Balls queue in a launcher's barrel, and the next one must wait clear of the spinning wheel until it is pushed. Design the catch. Distances are behind the wheel's axis and below the barrel's axis, in mm.

- Ball: 40 across, 2.7 g, rolling on a bore of 21 radius. The wheel, 25 radius, has its axis 43 above the barrel's. To give spin, barrel, wheel, plate and catch turn together about the barrel's axis; all distances are given with the wheel on top.
- Mounting: the underside of a plate, 27.5 below. An M3 screw sits at 33.5 behind; the plate ends at 37.5.
- Way in: a slot through the plate, 8.6 wide, from 22 to 30.1 behind.
- The waiting ball must stay off the wheel. A light push from the queue must send it over, and the catch must then lie flat enough to let it pass.
- One stroke for every ball, over many thousands.
- 4,000 a year.

A leaf spring does this with one piece and no pivot. Hard 301 strip, 0.15 mm thick and 8 mm wide, is cut by laser and formed over a mandrel.

A 7 mm heel lies under the plate with a 3.2 mm hole for the screw. From there a 15 mm ramp rises at 40 degrees through the slot to a crest about 17 mm behind the wheel and 17.4 mm below the axis. That is 3.6 mm above the bore. A ball resting against it has its centre about 29 mm behind the wheel's axis, which leaves roughly 8 mm to the wheel. With the barrel turned so that the wheel is underneath, the ball lies on the wheel's side of the bore; it then waits about 25 mm behind the wheel's axis, and 4 mm is left. A 1.6 mm lip turns down beyond the crest, so no edge scratches the ball.

To let a ball pass, the ramp bends by about 4.7 mm. The stress is 3 x 193,000 x 0.15 x 4.7 / (2 x 15²) = 910 MPa, high but within hard strip. The force is under 2 N. Its life is to be tested.

CAD program (build123d, mm):

```python
"""Ball leaf.

The origin is the underside of the heel's rear end, 37 behind the wheel's axis and 27.65 below the barrel's.
X points forward, past the wheel's axis, and Z up to the barrel's axis.
LEAF_CREST is the aim; the bends bring the crest to 17.1 behind and 17.4 below.
"""

import math
from build123d import *

FRONT = Location(Plane.XZ)
DEEP_DRAFT = 0.6
CLEAR = {2.9: 3.2, 3: 3.4, 3.5: 3.8, 4: 4.5, 5: 5.5, 6: 6.4}
PAD_FLAT = 24.5
PAD_PLATE = (16, -29, 37.5)
PAD_PLATE_T = 3
PAD_SCREWS = (-23.5, 33.5)
LEAF_T, LEAF_W, LEAF_ROOT, LEAF_CREST, LEAF_LIP = 0.15, 8, 30, (18, 17.5), 1.6  # a leaf holds the next ball back from the wheel: its crest lies behind the nip and off the axis


def polar(r, angle, centre=(0, 0)):
    return centre[0] + r * math.cos(math.radians(angle)), centre[1] + r * math.sin(math.radians(angle))


def upward(face):
    return face if face.normal_at().Z > 0 else -face


def pad(sketch, z0, z1, draft=0, edge=0, mode=Mode.ADD, on=Location()):
    """Extrudes sketches from level z0 to z1. They narrow by draft, and the far edge is rounded."""
    way, solids = math.copysign(1, z1 - z0), []
    for face in sketch if isinstance(sketch, list) else sketch.faces():
        solid = extrude(face.moved(Pos(Z=z0)), abs(z1 - z0), dir=(0, 0, way), mode=Mode.PRIVATE).solid()
        if draft:
            solid = solid.draft([f for f in solid.faces() if abs(f.normal_at().Z) < 0.5], Plane((0, 0, z0), z_dir=(0, 0, way)), draft)
        if edge:
            solid = solid.fillet(edge, [e for e in solid.edges() if abs((e @ 0).Z - z1) + abs((e @ 0.5).Z - z1) < 1e-4])
        solids.append(solid.moved(on))
    return add(solids, mode=mode)


def bosses(places, d, z0, z1, draft=DEEP_DRAFT, mode=Mode.ADD, on=Location()):
    """Round bosses, d across at z0, that narrow toward z1."""
    tip, way = d / 2 - abs(z1 - z0) * math.tan(math.radians(draft)), (0, 0, math.copysign(1, z1 - z0))
    planes = [Plane((*at, z0), z_dir=way) for at in places]
    add([(Solid.make_cone(d / 2, tip, abs(z1 - z0), p) if draft else Solid.make_cylinder(d / 2, abs(z1 - z0), p)).moved(on) for p in planes], mode=mode)


def holes(places, d, z0, z1, draft=0, on=Location()):
    bosses(places, d, z0, z1, draft, Mode.SUBTRACT, on)


def leaf_side(t, steps, radius):
    """A strip from the side. Its face runs from the origin along X through steps of (length, turn that follows), and its metal lies to the left."""
    at, heading, faces = (0, 0), 0, ([], [])
    for length, turn in steps:
        end = polar(length, heading, at)
        for off, edges in zip((0, t), faces):
            edges.append(Edge.make_line(polar(off, heading + 90, at), polar(off, heading + 90, end)))
        side = math.copysign(1, turn)
        r = radius + t * (turn > 0)
        centre = polar(r, heading + side * 90, end)
        for off, edges in zip((0, t), faces if turn else ()):
            edges.append(Edge.make_three_point_arc(*(polar(r - side * off, heading - side * 90 + a, centre) for a in (0, turn / 2, turn))))
        at, heading = polar(r, heading - side * 90 + turn, centre), heading + turn
    return upward(Face(Wire([*faces[0], *faces[1], Edge.make_line((0, 0), (0, t)), Edge.make_line(at, polar(t, heading + 90, at))])))


LEAF_BEND_R = 1
LEAF_HEEL, LEAF_RISE = PAD_PLATE[2] - 0.5, (LEAF_ROOT - LEAF_CREST[0], PAD_FLAT + PAD_PLATE_T - LEAF_CREST[1])
LEAF_TURN = round(math.degrees(math.atan2(LEAF_RISE[1], LEAF_RISE[0])))
LEAF_STEPS = [(LEAF_HEEL - LEAF_ROOT, LEAF_TURN), (round(math.hypot(*LEAF_RISE)) - 1, -2 * LEAF_TURN), (LEAF_LIP, 0)]

with BuildPart() as leaf:
    pad(leaf_side(LEAF_T, LEAF_STEPS, LEAF_BEND_R), -LEAF_W / 2, LEAF_W / 2, on=FRONT)
    holes([(LEAF_HEEL - PAD_SCREWS[1], 0)], CLEAR[2.9], 0, LEAF_T)

result = leaf.part
```
